A hardened steel axle, 1.49 mm in diameter, stands in the glass-filled nylon deck of a small servo, and this piece supports its foot. The deck has a 4.0 mm hole, 3.3 mm deep with a closed floor, and the axle reaches that floor. At peak torque the axle pushes sideways with about 120 N. A steel gear with a 3.4 mm hub turns on the same axle at up to 2,380 rpm, and its end face must run 3.4 mm above the hole's floor, clear of the plastic. The axle has to come out by hand when gears are changed, while this piece stays put. Grease is applied at assembly; the yearly need is 100,000.

Standing bare in the nylon, the axle would press on it with 120 / (1.49 × 3.0) = 27 MPa on average. A sleeve that fills the 4 mm hole brings that down to 120 / (4.0 × 3.0) = 10 MPa. Brass is right for it, as it also has a steel gear running on its end, and it turns quickly from rod.

The outside is 4.04 mm and knurled, which gives 0.04 mm of press in the hole and keeps the bush there when the axle is drawn out. The bore is reamed to 1.50 mm, so the axle has 0.01 mm of play: a hand fit that still holds it upright.

At 3.4 mm long, the bush stands 0.1 mm above the deck. The gear's hub therefore runs on brass and never touches plastic. The outer edges have 0.2 mm chamfers, which start the press and still leave a flat 3.64 mm across under the 3.4 mm hub.

The model, in build123d:

```python
"""Deck bush. Takes the centre axle's foot, and gear 1 runs on its end; its outside is knurled."""

from build123d import *

RUNNING_BORE = 1.5
AXLE_TOP_Z = 39.5
CENTRE_AXLE_L = 16
EDGE = 0.1  # break on small turned edges
GEAR_1_Z = 26.9  # it stands on the deck bush
BUSH_D, BUSH_PRESS = 4, 0.04
DECK_BUSH_Z = AXLE_TOP_Z - CENTRE_AXLE_L
DECK_BUSH_L = GEAR_1_Z - DECK_BUSH_Z
UP = (Align.CENTER, Align.CENTER, Align.MIN)

with BuildPart() as bush:
    Cylinder((BUSH_D + BUSH_PRESS) / 2, DECK_BUSH_L, align=UP)
    chamfer(bush.edges().filter_by(GeomType.CIRCLE), 2 * EDGE)
    Hole(RUNNING_BORE / 2)
    chamfer(bush.edges().filter_by(GeomType.CIRCLE).group_by(SortBy.RADIUS)[0], EDGE)

result = bush.part
```
